- Job: ties the clamp at the root of a parcel drone's front arm to the girder under the deck, so that rotor thrust does not lift the thin deck.
- Datum: the edge where the girder's upright inner face meets the deck's underside, level with the clamp's middle.
- Two M3 clamp bolts come down through the deck. On the right side one lies 12.3 mm inboard and 15.8 mm aft, the other 21.9 mm inboard and 15.8 mm forward. The left side is the mirror image.
- The bolts are turned from above; their lower ends cannot be held later.
- The girder has two M3 threads, 21 mm below the deck and 16 mm fore and aft of the datum.
- Load: 533 N upward, shared by both bolts.
- Room: 25 mm fore and aft, 35 mm inboard, and 32 mm downward, where cables pass through a window in the girder.
- Damp air, -10 to 40 °C.
- 100 a year, half for each side.

The load turns a corner, from upright bolts into an upright girder face, so a piece of standard angle does the job without bending or welding. I saw 46 mm from 30 × 30 × 3 mm aluminium 6061-T6 and drill it in a jig.

The flange lies under the deck. Its 4.2 mm holes take pressed-in M3 nuts, since nobody can hold a loose nut there. I drill four holes, both hands of the bolt pattern, so one piece serves left and right.

The other leg has two 3.4 mm holes, 21 mm from the heel and 32 mm apart, for screws into the girder.

Each bolt pulls 267 N. About the upright leg's middle that makes 267 × (10.8 + 20.4) = 8.3 N m. The section through the two screw holes has 39.2 × 3² / 6 = 59 mm³, so it sees about 142 MPa even if the deck gives no help. Yield is about 240 MPa.

CAD program (CadQuery, mm):

```python
"""Root anchor. Its origin is the datum; x runs inboard, y down, and z fore and aft."""

import math
import cadquery as cq

SWEEP = 17  # degrees by which the front arms lean forward
CLAMP_H = 21
CLAMP_BOLT = 16.5
FRONT_CLAMPS = (45, 140)
GIRDER_X = 154
GIRDER_T = 6
ANCHOR, ANCHOR_PITCH = (30, 3, 46), 32  # angles that tie the outer clamps to the girders
M3_CLEAR = 3.4
CLINCH_D = 4.2

LEAN = math.radians(SWEEP)
BULKHEAD_HALF = GIRDER_X - GIRDER_T / 2
# x from the centre line, y from the middle of the anchor
OUTER_BOLTS = [
    (FRONT_CLAMPS[1] * math.cos(LEAN) - v * math.sin(LEAN), v * math.cos(LEAN))
    for v in (-CLAMP_BOLT, CLAMP_BOLT)
]
ANCHOR_SCREWS = [s * ANCHOR_PITCH / 2 for s in (-1, 1)]


def angle(size, flange_holes, web_holes=()):
    """Angle bar along z, with its heel on the axis and its flange along x. A hole: diameter, distance from the heel, z."""
    leg, wall, length = size
    bar = (
        cq.Workplane("XY")
        .workplane(offset=-length / 2)
        .polyline([(0, 0), (leg, 0), (leg, wall), (wall, wall), (wall, leg), (0, leg)])
        .close()
        .extrude(length)
    )
    for d, u, z in flange_holes:
        bar = bar.cut(cq.Workplane("XZ").center(u, z).circle(d / 2).extrude(-wall))
    for d, u, z in web_holes:
        bar = bar.cut(cq.Workplane("YZ").center(u, z).circle(d / 2).extrude(wall))
    return bar


ANCHOR_HOLES = (
    [(CLINCH_D, BULKHEAD_HALF - x, s * y) for x, y in OUTER_BOLTS for s in (1, -1)],
    [(M3_CLEAR, CLAMP_H, y) for y in ANCHOR_SCREWS],
)

result = angle(ANCHOR, *ANCHOR_HOLES)
```
